This shaft carries a 1.9 m swivelling rail on a lift carriage. From the carriage's mid-plane, positive toward the rail, it runs in a 25 mm bush from -25.5 to -5.5 mm and a 30 mm bush from 6 to 26 mm, and between them turns with a 10 mm thick gear sector, whose 26 mm hexagon bore is turned 3 degrees up from level at the rail's long end; four loose rope sheaves, 8 mm wide with 36.2 mm bore, follow the front bush. The rail's stainless bridge has two skins with 36.2 mm holes, the first starting at 61 mm and the second ending at 75 mm, and a keeper plate with two M5 screws 14 mm apart closes the rear end. It bears 136 N m of bending and 110 N m of torque in wet dust; 300 are needed a year.

Bushes, gear and sheaves all have to go on from the rear, because the front is fixed in the bridge. The diameters therefore grow in that order: 24.92 mm journal, hexagon, 29.92 mm journal, 36 mm for the sheaves, then a 44 mm collar that rests on the first skin.

I turn it from 304, so it can be welded to the stainless bridge. A 36 mm seat passes through both skins and is welded to each, which spreads the bending over 14 mm. Being round, it lets the hexagon be set to its angle before welding.

At the front journal 136 N m gives about 52 MPa, and the torque adds 21 MPa in shear.

The hexagon is milled to 25.96 mm over 10.4 mm, with rounded corners that pass through the front bush. The journals are 0.08 mm small, since bushes close when pressed in. The rear end stands 0.2 mm beyond its bush, which gives the keeper end play.

CAD program (FreeCAD, mm):

```python
"""Pivot. Its z runs from the plane of the mast, which is the carriage's mid-plane, toward the rail. Its x points to the rail's long end and its y down. It is welded into both skins of the bridge."""

import math

import FreeCAD as App
import Part
from FreeCAD import Vector

MAST_Y = 280  # wheel axle to the plane of the mast
SWIVEL_LOCKS = (0, 90)
PLATE_T = 3
PLATE_GAP = 38
PIVOT_BUSH = (25, 32, 20, 39, 3.5)  # bore, outside, length, flange, its thickness
FRONT_BUSH = (30, 38, 20, 46, 4)
PIVOT_FLATS = 26  # a hexagon between the bushes
PIVOT_PLAY = 0.08  # in the bushes, before they are pressed in
PIVOT_JOURNAL = 36
PIVOT_COLLAR = 44
PIVOT_SEAT = 36
PIVOT_SHEAVE_W = 8
END_PLAY = 0.2
KEEPER_PITCH = 14
BRIDGE_T = 3
BRIDGE_Y = 341
STIFFENER_H = 11
WORM_LEAN = 12  # degrees that the worm driving the gear sector leans
SECTOR_T = 10
SECTOR_FIT = 0.04  # on the hexagon
CORE = {4: 3.3, 5: 4.2, 6: 5, 8: 6.8, 16: 14}  # tap drills
END_THREAD = 13
PLATE_OUT = PLATE_GAP / 2 + PLATE_T
PIVOT_SHOULDER = PLATE_OUT + FRONT_BUSH[4]
PIVOT_END = PLATE_OUT + PIVOT_BUSH[4] + END_PLAY
BOSS_L = PLATE_OUT - SECTOR_T / 2 - END_PLAY
STIFFENER_Y = BRIDGE_Y + BRIDGE_T + STIFFENER_H
PIVOT_PLANES = [PIVOT_SHOULDER + END_PLAY + PIVOT_SHEAVE_W / 2 + k * (PIVOT_SHEAVE_W + END_PLAY) for k in range(4)]
SECTOR_ANGLE = 180 - WORM_LEAN - sum(SWIVEL_LOCKS) / 2
X, Z = Vector(1, 0, 0), Vector(0, 0, 1)


def half_section(*points):
    """The outline of a turned piece, as (radius, z)."""
    corners = [Vector(r, 0, z) for r, z in points]
    return Part.Face(Part.makePolygon(corners + corners[:1]))


def drilled(d, depth):
    """A blind hole below z = 0, with the drill's point."""
    section = half_section((0, 0), (0, -depth - 0.3 * d), (d / 2, -depth), (d / 2, 0))
    return section.revolve(Vector(0, 0, 0), Z, 360)


def tapped(d, depth):
    """A blind tapped hole below z = 0, with its deeper core hole."""
    thread = Part.makeCylinder(d / 2, depth, Vector(0, 0, -depth))
    return drilled(CORE[d], depth + 2).fuse(thread).removeSplitter()


def pivot_hexagon(length):
    """The hexagon's bar, with its middle at z = 0."""
    radius = (PIVOT_FLATS - SECTOR_FIT) / 2 / math.cos(math.radians(30))
    angles = [math.radians(60 * k - SECTOR_ANGLE) for k in range(6)]
    corners = [Vector(radius * math.cos(a), radius * math.sin(a), -length / 2) for a in angles]
    bar = Part.Face(Part.makePolygon(corners + corners[:1])).extrude(Vector(0, 0, length))
    return bar.makeFillet(2.5, [e for e in bar.Edges if e.BoundBox.ZLength > length / 2])


def pivot_blank():
    end, step, web, top = -PIVOT_END, PLATE_OUT - BOSS_L, BRIDGE_Y - MAST_Y, STIFFENER_Y - MAST_Y
    collar = PIVOT_PLANES[-1] + PIVOT_SHEAVE_W / 2 + END_PLAY
    rear, front, journal, seat = (PIVOT_BUSH[0] - PIVOT_PLAY) / 2, (FRONT_BUSH[0] - PIVOT_PLAY) / 2, PIVOT_JOURNAL / 2, PIVOT_SEAT / 2
    section = half_section((0, end), (rear - 1, end), (rear, end + 1), (rear, -step), (front - 0.3, -step), (front - 0.3, step), (front, step + 1),
                           (front, PIVOT_SHOULDER), (journal - 0.5, PIVOT_SHOULDER), (journal, PIVOT_SHOULDER + 0.5), (journal, collar),
                           (PIVOT_COLLAR / 2, collar), (PIVOT_COLLAR / 2, web), (seat, web), (seat, top - 0.5), (seat - 0.5, top), (0, top))
    return section.revolve(Vector(0, 0, 0), Z, 360)


step = PLATE_OUT - BOSS_L
around = Part.makeCylinder(PIVOT_JOURNAL / 2, 2 * step, Vector(0, 0, -step)).cut(pivot_hexagon(2 * step))
pivot = pivot_blank().cut(around)

keeper_hole = tapped(5, END_THREAD).rotated(Vector(0, 0, 0), X, 180)
for y in (-KEEPER_PITCH / 2, KEEPER_PITCH / 2):
    pivot = pivot.cut(keeper_hole.translated(Vector(0, y, -PIVOT_END)))

result = pivot
Part.show(result)
```
